A benchtop vacuum oven needs a housing for controls, valves and mains wiring on the left of its cabinet, 410 mm high and 570 mm deep; from the cabinet's lower front left corner, M4 threads lie 130, 320 and 510 mm back, 29 and 381 mm up, and the roof sheet adds two, 170 and 470 mm back, 381 mm up. It holds a 122.5 mm wide panel, face 50 mm back, with a 20 mm side flange and an M4 thread in its bottom flange, 20 mm out and 63 mm back, slid in from the cabinet side, and passes 9.53 and 6.35 mm tube ends upwards, 68 mm back, 38 and 84 mm out, a C14 inlet rearwards, 62 mm out, 60 mm up, and bent gas lines from behind, 287 to 365 mm up, to 87 mm out. A back panel shuts the rear behind the lines; its M4 screws enter the housing 12 mm out, 135 mm up, and 110 mm out, 273 and 398 mm up. Technicians work through its left side, under a 534 × 405 mm screwed cover; it bears 4 kg and isopropanol, 400 a year.

Three sides have to open: the right for the panel, the rear for the gas lines and the left for service. I use 1.2 mm 304 sheet, laser cut and bent, with the two mitred front corners welded; it stands up to isopropanol. 

The width is 122.5 mm of panel, 1.2 mm of sheet and 0.3 mm of play: 124 mm. Lips 36 mm high at top and bottom lie on the cabinet and take its screws. They begin 100 mm back, as further forward they would block the panel. A 12.5 mm rim frames the front on three sides, 20 mm ahead of the panel.

The service opening is 476 × 374 mm. It leaves 18 mm above and below for the cover's screws, and 45 mm in front to back the panel's flange. A 96 × 86 mm notch in the rear wall, open towards the cabinet, admits the bent lines. Roof holes of 11 and 7 mm clear the tube ends.

The part in CadQuery (millimetres):

```python
"""Column. The origin lies on the bench, 15 mm below the cabinet's lower front left corner; x runs right, y back and z up."""

import cadquery as cq

T = 1.2
BEND, RELIEF, GAP = 2 * T, 0.5, 0.3  # outside bend radius, corner relief, gap between flanges
CORNER = BEND + RELIEF
CLINCH = 5.4
CLEAR = 5
DEPTH = 570
HEIGHT = 410
FOOT = 15
TOP, FLOOR, MIDDLE = FOOT + HEIGHT, FOOT + T, FOOT + HEIGHT / 2
LAP = 22
EDGE = 12
COLUMN, COLUMN_Y, RIM, RIM_END, PANEL_Y, COLUMN_LIP = 124, 30, 12.5, -1.7, 50, 36
SIDE_Y = 302
SIDE_SCREWS = [(u, v) for u in (-237, 0, 237) for v in (-196, 196)] + [(u, v) for u in (-259, 259) for v in (-170, 0, 170)]
COLUMN_ROW = 176
COLUMN_SCREWS = [(y, MIDDLE + s * COLUMN_ROW) for y in (130, 320, 510) for s in (-1, 1)]
TAB_SCREWS = [(y, MIDDLE + COLUMN_ROW) for y in (170, 470)]
PANEL_FIX_Y = 63
PANEL_SCREW_X = -20
INLET, INLET_HOLES = (-COLUMN / 2, 75), (-20, 20)
GAS_NOTCH = (298, 384)
BACK_SCREWS = [(-EDGE, 150), (-110, 288), (-110, TOP - EDGE)]
VENT = (-84, 375)
VACUUM = (-38, 375)
LARGE = 10
SMALL = 6
PORT_BACK = 18
PORT_Y = PANEL_Y + PORT_BACK


def block(x, y, z):
    return cq.Workplane(origin=(x[0], y[0], z[0])).box(x[1] - x[0], y[1] - y[0], z[1] - z[0], centered=False)


def pins(d, plane, origin, points):
    """Cutters for round holes, centred on the plane through the origin."""
    return cq.Workplane(plane, origin=origin).pushPoints(points).circle(d / 2).extrude(3.5, both=True)


def folded(axis, points, start, end):
    """Sheet bent square along an axis: the points trace the outside face, and the metal lies to their left."""
    plane, way = {"X": ("YZ", 1), "Y": ("XZ", -1), "Z": ("XY", 1)}[axis]
    near = [cq.Vector(*p) for p in points]
    along = [(b - a).normalized() for a, b in zip(near, near[1:])]
    left = [cq.Vector(-d.y, d.x, 0) * T for d in along]
    far = [p + a + b for p, a, b in zip(near, [cq.Vector(), *left], [*left, cq.Vector()])]
    section = cq.Sketch().polygon([*near, *far[::-1], near[0]])
    for outer, inner in zip(near[1:-1], far[1:-1]):
        for corner, r in ((inner, BEND - T), (outer, BEND)):
            section = section.reset().vertices(cq.selectors.NearestToPointSelector(corner.toTuple())).fillet(r)
    section.reset()
    return cq.Workplane(plane).workplane(offset=way * start).placeSketch(section).extrude(way * (end - start))


def mitre(x, y, z, angle):
    slit = block((-2 * LAP, 2 * LAP), (-T, T), (-GAP / 2, GAP / 2))
    return slit.rotate((0, 0, 0), (0, 1, 0), angle).translate((x, y, z))


x, y = -COLUMN, COLUMN_Y
column = folded("Y", [(0, TOP - COLUMN_LIP), (0, TOP), (x, TOP), (x, FOOT), (0, FOOT), (0, FOOT + COLUMN_LIP)], y + BEND, DEPTH - BEND)
column = column.cut(block((-BEND, 0), (y, 100), (FOOT + BEND, TOP - BEND)))  # the panel comes in from the right
for z in ((FOOT, FOOT + BEND), (TOP - BEND, TOP)):
    column = column.cut(block((-BEND - T, 0), (y, 100), z))
for z in ((FOOT, FLOOR), (TOP - T, TOP)):
    column = column.union(block((-BEND - T, RIM_END), (y + BEND, 98), z))
column = (
    column
    .union(folded("Z", [(x, y + RIM), (x, y), (x + RIM, y)], FOOT + CORNER, TOP - CORNER))
    .union(folded("X", [(y + RIM, TOP), (y, TOP), (y, TOP - RIM)], x + CORNER, RIM_END))
    .union(folded("X", [(y, FOOT + RIM), (y, FOOT), (y + RIM, FOOT)], x + CORNER, RIM_END))
    .cut(mitre(x, y, TOP, 45))  # both mitres are welded shut and dressed; no weld metal is drawn
    .cut(mitre(x, y, FOOT, -45))
    .union(folded("Z", [(-GAP, DEPTH), (x, DEPTH), (x, DEPTH - RIM)], FOOT + CORNER, TOP - CORNER))
)

# service opening
opening = cq.Workplane("YZ", origin=(x, SIDE_Y + 11, MIDDLE)).rect(476, HEIGHT - 36).extrude(T).edges("|X").fillet(8)
# IEC 60320 C14 inlet
inlet = cq.Workplane("XZ", origin=(INLET[0], DEPTH, INLET[1])).rect(27.5, 32).extrude(T)

column = (
    column
    .cut(opening)
    .cut(inlet)
    .cut(pins(CLINCH, "YZ", (x, SIDE_Y, MIDDLE), SIDE_SCREWS))
    .cut(pins(CLEAR, "YZ", (0, 0, 0), COLUMN_SCREWS + TAB_SCREWS))
    .cut(block((VENT[0] - EDGE, 0), (DEPTH - T, DEPTH), GAS_NOTCH))  # the gas lines go in from behind
    .cut(pins(CLINCH, "XZ", (0, DEPTH, 0), BACK_SCREWS))
    .cut(pins(3.4, "XZ", (INLET[0], DEPTH, INLET[1]), [(u, 0) for u in INLET_HOLES]))
    .cut(pins(CLEAR, "XY", (0, 0, FOOT), [(PANEL_SCREW_X, PANEL_FIX_Y)]))
    .cut(pins(SMALL + 1, "XY", (0, 0, TOP), [(VENT[0], PORT_Y)]))
    .cut(pins(LARGE + 1, "XY", (0, 0, TOP), [(VACUUM[0], PORT_Y)]))
)

result = column
```
